- Houses the circuit board that reads a robot's angle sensors. It rides on the robot's turning column in a dusty hall.
- Datum: a point on the column's flat deck, x toward the cables.
- Deck: three M6 threads, at (-161, -50), (-161, 50) and (161, 50) mm.
- Board: 150 x 110 x 1.6 mm, middle at (-45, 0). Six 3.2 mm holes, at 0 and ±69 mm along x and ±49 mm along y from its middle. Solder points need 6 mm free below; plugs and cables need 70 mm above.
- Seven cables enter from the +x side through one M32 gland. Its thread is 12 mm long, its collar 45 mm across corners, its nut 5 mm thick and 42 mm across corners.
- Fitters must reach the whole board from above.
- 400 a year.

Dust decides the form: one closed shell with a single opening on top. At 400 a year a sand casting in A356 gives this without welded seams. The box is 290 x 200 x 100 mm with 6 mm walls and 1.5° draft.

A rim 17 mm wide and 12 mm thick runs round the opening and carries eight M5 threads for a lid. They are 10 mm deep and so stay blind. The rim overhangs the room, which therefore needs a core. The opening is still 251 x 161 mm, so the board passes through.

Six cast posts hold the board 14 mm above the deck, 8 mm clear of the floor. The deck screws sit in a foot outside the walls, where they can't let dust in.

At the gland the wall is faced to 5 mm, which leaves the nut its full thread. The seats, 48 mm outside and 43 mm inside, take collar and nut.

CAD program (build123d, mm):

```python
"""Resolver box."""

import math
from collections import namedtuple
from build123d import *

X, Y, Z = Vector(1, 0, 0), Vector(0, 1, 0), Vector(0, 0, 1)
CLEARANCE = {3: 3.2, 4: 4.5, 5: 5.5, 6: 6.6, 8: 9, 10: 11, 12: 13.5, 16: 17.5, 20: 22, 24: 26}
DRAFT = 1.5
GATE_FLAT = 3


class Holes(namedtuple("Holes", "points out d depth kind pitch", defaults=("tap", None))):
    """Like holes that enter at points, against out. kind: tap, through tap, drill, blind or ream; pitch: of a fine thread."""

    def over(self, grip):
        """The clearance holes of the piece, grip thick, that is screwed onto these."""
        return Holes([Vector(p) + self.out * grip for p in self.points], self.out, CLEARANCE[self.d], grip, "drill")

    def plain(self, d=None):
        """The same holes without a thread, where a nut takes the screw."""
        return self._replace(d=d or CLEARANCE[self.d], kind="drill")

    def far_side(self):
        return self._replace(points=[Vector(p) - self.out * self.depth for p in self.points], out=-self.out)


def facing(at, out, x=None):
    """The plane at a point whose z points along out."""
    return Plane(origin=at, x_dir=x or (Z if abs(out.X) > 0.99 else X if abs(out.X) < 1e-6 else Y.cross(out)), z_dir=out)


DECK_Z = 370
COLUMN_WALL = 12
TRAY_AT, TRAY_L, TRAY_W, TRAY_H, TRAY_WALL, TRAY_RIM, TRAY_FOOT = (-120, 325, DECK_Z), 290, 200, 100, 6, (16, 12), (350, 130, 8)
LID_SIZE = (TRAY_L - 7, TRAY_W - 7)
BOARD_L = 150
BOARD_W = 110
BOARD_AT = (-45, 0, 14)
BOARD_SCREWS = [(i * (BOARD_L / 2 - 6), j * (BOARD_W / 2 - 6)) for i in (-1, 0, 1) for j in (-1, 1)]
TRAY_HOLES = Holes([Vector(TRAY_AT) + (x, y, 0) for x, y in ((-161, -50), (-161, 50), (161, 50))], Z, 6, COLUMN_WALL, "through tap")
BOARD_HOLES = Holes([Vector(BOARD_AT) + p for p in BOARD_SCREWS], Z, 3, 8)
LID_HOLES = Holes([(i * (LID_SIZE[0] - TRAY_RIM[0]) / 6, j * (LID_SIZE[1] - TRAY_RIM[0]) / 2, TRAY_H) for i in (-3, -1, 1, 3) for j in (-1, 1)], Z, 5, 10)
GLAND_D = 32
GLAND_AT = Vector(141.5, 0, 62)
GLAND_SEAT_D = 48
GLAND_WALL = 5


def peg(at, out, d, length, mode=Mode.ADD):
    """A cylinder from a point along out."""
    with Locations(facing(at, out)):
        Cylinder(d / 2, length, align=(Align.CENTER, Align.CENTER, Align.MIN), mode=mode)


def bore(at, out, d, depth, lead_in=0.0):
    """A flat-bottomed bore into a face that looks along out."""
    peg(at, -out, d, depth, Mode.SUBTRACT)
    if lead_in:
        with Locations(facing(at, -out)):
            Cone(d / 2 + lead_in, d / 2, lead_in, align=(Align.CENTER, Align.CENTER, Align.MIN), mode=Mode.SUBTRACT)


def drill(*patterns):
    for holes in patterns:
        with Locations(*[facing(p, holes.out) for p in holes.points]):
            Cylinder(holes.d / 2, holes.depth, align=(Align.CENTER, Align.CENTER, Align.MAX), mode=Mode.SUBTRACT)
            if holes.kind == "blind":
                with Locations((0, 0, -holes.depth)):
                    Cone(0, holes.d / 2, 0.3 * holes.d, align=(Align.CENTER, Align.CENTER, Align.MAX), mode=Mode.SUBTRACT)


def boss(at, out, d, length, stock=0.0, draft=3, mode=Mode.ADD):
    """A drafted boss whose face, d across, lies at a point; stock is left on that face for machining."""
    slope = math.tan(math.radians(draft))
    with Locations(facing(Vector(at) - out * length, out)):
        Cone(d / 2 + length * slope, d / 2 - stock * slope, length + stock, align=(Align.CENTER, Align.CENTER, Align.MIN), mode=mode)


def block(xs, ys, zs, mode=Mode.ADD):
    with Locations(tuple(sum(span) / 2 for span in (xs, ys, zs))):
        Box(*(abs(b - a) for a, b in (xs, ys, zs)), mode=mode)


def rounded_rectangle(plane, w, h, radius):
    with BuildSketch(plane) as sketch:
        RectangleRounded(w, h, radius)
    return sketch.sketch


def box_outside(stock=0.0):
    with BuildPart() as box:
        extrude(rounded_rectangle(Plane.XY, TRAY_L, TRAY_W, 12), amount=TRAY_H + stock, taper=DRAFT)
        extrude(rounded_rectangle(Plane.XY, *TRAY_FOOT[:2], 12), amount=TRAY_FOOT[2], taper=5)
    return box.part


def box_opening(z):
    return rounded_rectangle(Plane.XY.offset(z), *(size - 2 * TRAY_RIM[0] for size in LID_SIZE), 6)


def box_room(stock=0.0):
    with BuildPart() as room:
        extrude(rounded_rectangle(Plane.XY.offset(TRAY_WALL), TRAY_L - 2 * TRAY_WALL, TRAY_W - 2 * TRAY_WALL, 7), amount=TRAY_H - TRAY_WALL - TRAY_RIM[1], taper=DRAFT)
        fillet(edges().filter_by(Plane.XY), 3)
        extrude(box_opening(TRAY_H / 2), amount=TRAY_H / 2 + stock)
        peg(GLAND_AT - X * GLAND_WALL, X, GLAND_SEAT_D - 5, GLAND_WALL, Mode.SUBTRACT)
        for point in BOARD_HOLES.points:
            boss(point, Z, 7.5, BOARD_AT[2], stock, 10, Mode.SUBTRACT)
    return room.part


BOX_DRILLING = [LID_HOLES, BOARD_HOLES, TRAY_HOLES._replace(points=[p - TRAY_AT for p in TRAY_HOLES.points]).over(TRAY_FOOT[2])]

with BuildPart() as box:
    add(box_outside())
    add(box_room(), mode=Mode.SUBTRACT)
    block((-TRAY_FOOT[0], GATE_FLAT - TRAY_FOOT[0] / 2), (-TRAY_W, TRAY_W), (0, TRAY_H), Mode.SUBTRACT)
    peg(GLAND_AT, X, GLAND_SEAT_D, 10, Mode.SUBTRACT)
    bore(GLAND_AT, X, GLAND_D + 0.4, GLAND_WALL)
    drill(*BOX_DRILLING)

result = box.part
```
